Needed: 80,000 small wheels a year for the front casters of a robotic mower, which roll on wet, gritty lawn at walking pace or less.
- The wheel turns freely on a fixed stainless axle, 5.9 mm in diameter, whose centre is 35 mm above the lawn.
- The fork's cheeks are 28.1 mm apart at the axle, and the wheel must not wander between them.
- The fork's crown is 38 mm above the axle's centre.
- Load: 110 N at the tread, from a knock.
- Nobody will grease it.
- It should not cut into soft turf.

The load is small and the speed low, so the wheel can be its own bearing. PP runs on stainless steel without grease, takes up hardly any water and is cheap.

The radius is 35 mm, as the axle's height asks. The tread is 24 mm wide to spread the load on turf. The hub is longer, 26.8 mm, so that it and not the rim meets the cheeks, with about 0.65 mm to spare on each side.

The bore is 6.1 mm in the middle and opens toward both ends. The axle is straight, and 7.5 mm from the middle the bore's wall lies 0.08 mm further out, so a new wheel rests on a short band in the middle. If only 3 mm of it carries, that is 110 / (5.9 × 3) = 6.2 MPa, well below the 30 MPa or so at which PP yields. The band widens as the bore wears in.

The mould parts in the middle of the tread, so rim, hub and bore all taper both ways from there. A 3 mm web joins hub and rim, with six ribs of 1.8 mm on each face against side loads. No section is thick enough to sink much.

The part in CadQuery (millimetres):

```python
"""Caster wheel."""

import cadquery as cq

CASTER_R = 35
CASTER_W = 24


def make_caster_wheel():
    half = [
        (3.13, 7.5),
        (3.5, 13.4),
        (5.6, 13.4),
        (5.9, 1.5),
        (CASTER_R - 3.4, 1.5),
        (CASTER_R - 3.1, CASTER_W / 2),
        (CASTER_R - 0.9, CASTER_W / 2),
        (CASTER_R - 0.3, 6),
    ]
    rounded = (5.9, CASTER_R - 3.4, CASTER_R - 0.9)
    wheel = (
        cq.Workplane("XZ")
        .polyline([(3.05, 0), *half, (CASTER_R, 0), *[(r, -z) for r, z in half[::-1]]])
        .close()
        .revolve(360, (0, 0), (0, 1))
        .edges("%CIRCLE")
        .filter(lambda e: any(abs(e.radius() - r) < 0.01 for r in rounded))
        .fillet(1)
    )

    r0, r1 = 5, CASTER_R - 2.6
    ribs = (
        cq.Workplane("XY")
        .polarArray((r0 + r1) / 2, 0, 360, 6)
        .rect(r1 - r0, 1.8)
        .extrude(9, taper=0.8)
    )
    return wheel.union(ribs).union(ribs.mirror("XY"))


result = make_caster_wheel()
```
